A 12 V tool battery feeds the alarm of a stone lifter. It plugs into the side of the control box, and this part receives it. Depths are from the box's outer face; the battery's axis is the centre.
- Box side: 1.5 mm sheet, round hole 48.3 mm.
- Battery stem: 40 mm in diameter to a depth of 14 mm, then 38 mm with a flat 15 mm from the axis and the corners beside it rounded to 8.5 mm, ending 59 mm deep. The battery's body comes to rest 3 mm outside the box.
- Two sprung clips on the battery have barbs that spread to 43 mm, between 4 and 10 mm deep.
- Two contact blades, 4.8 x 0.8 mm, 6 mm off the axis on the side away from the flat and 8 mm to either side. They must reach 9 mm into the stem's slots, and wires are soldered behind them. Each has barbs, 5.5 mm across, to hold it in a slot, and above them shoulders, 7 mm across, to rest on the slot's edge.
- It carries 0.31 A and must insulate.
- The battery must go in one way only.
- Changed daily with wet gloves; 150 a year.

Most of this part is round, and 150 a year do not fill a mould, so I turn it from black acetal rod. It insulates, takes no harm from water, and lets the stem slide.

A 58 mm rim rests on the box, and an M48 x 1.5 thread behind it takes a ring nut from inside. The well is 40.4 mm wide at the mouth, with a bevel to guide the stem. From 15 mm down it is milled to the stem's flattened shape with 0.2 mm of play. A battery turned the wrong way stops there, 35 mm before it could touch the blades.

A 43 mm groove, 3.6 to 11 mm deep, catches the clips' barbs. It lies under the thread and leaves only about 1.6 mm of wall, the thinnest place, so the ring nut should be tightened by hand.

The floor is 4 mm thick with two slots, 5.1 x 1 mm, into which the blades are pressed from the well. Their barbs bite 0.2 mm into each end of the slot and take the battery's pull; their shoulders rest on the floor and take its push.

The part in FreeCAD (millimetres):

```python
"""Battery socket. Takes the stem of a 12 V tool battery; a ring nut holds it in the box's side."""

import math

import FreeCAD as App
import Part
from FreeCAD import Vector

BATTERY_HOLE = 48
SOCKET_RIM = 3
STEM_D = 40
STEM_L = 60
SOCKET_FLOOR = 4
SOCKET_RELIEF = (-0.5, -2)
SOCKET_THREAD_END = -12
SOCKET_BODY_D, SOCKET_RIM_D, WELL_D, SOCKET_BACK = BATTERY_HOLE - 2, BATTERY_HOLE + 10, STEM_D + 0.4, -STEM_L - SOCKET_FLOOR
BLADE_Y = 8
BLADE_X = 6
KEY_D = 38
KEY_X = -15
KEY_Z = -14
KEY_R = 8.5
BLADE_SLOT = (5.1, 1)
LATCH_BARB = 1.5
LATCH_CATCH = -4
LATCH_TIP = -10
LATCH_GROOVE_D, LATCH_GROOVE = STEM_D + 2 * LATCH_BARB, (LATCH_CATCH + 0.4, LATCH_TIP - 1)
EDGE_BREAK = 0.5
SIDES = (-1, 1)


def boss(d, start, end):
    """A round feature between two points."""
    axis = end - start
    return Part.makeCylinder(d / 2, axis.Length, start, axis)


def turn(*profile):
    """Revolves a profile of (radius, z) about z."""
    points = [Vector(r, 0, z) for r, z in profile]
    section = Part.Face(Part.makePolygon(points + points[:1]))
    return section.revolve(Vector(0, 0, 0), Vector(0, 0, 1), 360)


def keyed(play):
    """The outline of the pack's stem, or of its well, beyond the round mouth."""
    radius, flat, corner = KEY_D / 2 + play, KEY_X - play, KEY_R + play
    # The corner arcs touch both the flat and the large arc
    x = flat + corner
    y = math.sqrt((radius - corner) ** 2 - x ** 2)
    touch = math.atan2(y, x)
    middle = (touch + math.pi) / 2

    def upper_and_lower(px, py):
        return Vector(px, py, KEY_Z), Vector(px, -py, KEY_Z)

    flat_up, flat_low = upper_and_lower(flat, y)
    mid_up, mid_low = upper_and_lower(x + corner * math.cos(middle), y + corner * math.sin(middle))
    arc_up, arc_low = upper_and_lower(radius * math.cos(touch), radius * math.sin(touch))
    return Part.Face(Part.Wire([
        Part.LineSegment(flat_low, flat_up).toShape(),
        Part.Arc(flat_up, mid_up, arc_up).toShape(),
        Part.Arc(arc_up, Vector(radius, 0, KEY_Z), arc_low).toShape(),
        Part.Arc(arc_low, mid_low, flat_low).toShape(),
    ]))


def slot(length, width, center):
    """A round-ended slot along x."""
    r, half = width / 2, length / 2
    a, b = center + Vector(r - half, -r, 0), center + Vector(half - r, -r, 0)
    c, d = center + Vector(half - r, r, 0), center + Vector(r - half, r, 0)
    return Part.Face(Part.Wire([
        Part.LineSegment(a, b).toShape(),
        Part.Arc(b, center + Vector(half, 0, 0), c).toShape(),
        Part.LineSegment(c, d).toShape(),
        Part.Arc(d, center - Vector(half, 0, 0), a).toShape(),
    ]))


neck, body, rim, well, (seat, relief) = BATTERY_HOLE / 2, SOCKET_BODY_D / 2, SOCKET_RIM_D / 2, WELL_D / 2, SOCKET_RELIEF
part = turn((0, SOCKET_BACK), (body - EDGE_BREAK, SOCKET_BACK), (body, SOCKET_BACK + EDGE_BREAK), (body, SOCKET_THREAD_END - 1), (neck, SOCKET_THREAD_END),
            (neck, relief), (body, relief), (body, seat), (neck, seat), (neck, 0), (rim, 0), (rim, SOCKET_RIM - EDGE_BREAK), (rim - EDGE_BREAK, SOCKET_RIM),
            (well + 1.5, SOCKET_RIM), (well, 0), (well, KEY_Z - 1), (0, KEY_Z - 1))
part = part.cut(keyed(well - STEM_D / 2).extrude(Vector(0, 0, -STEM_L - KEY_Z)))
part = part.cut(boss(LATCH_GROOVE_D, *[Vector(0, 0, z) for z in LATCH_GROOVE]))
for side in SIDES:
    blade = slot(*BLADE_SLOT, Vector(BLADE_X, side * BLADE_Y, SOCKET_BACK))
    part = part.cut(blade.extrude(Vector(0, 0, SOCKET_FLOOR)))

result = part
Part.show(result)
```
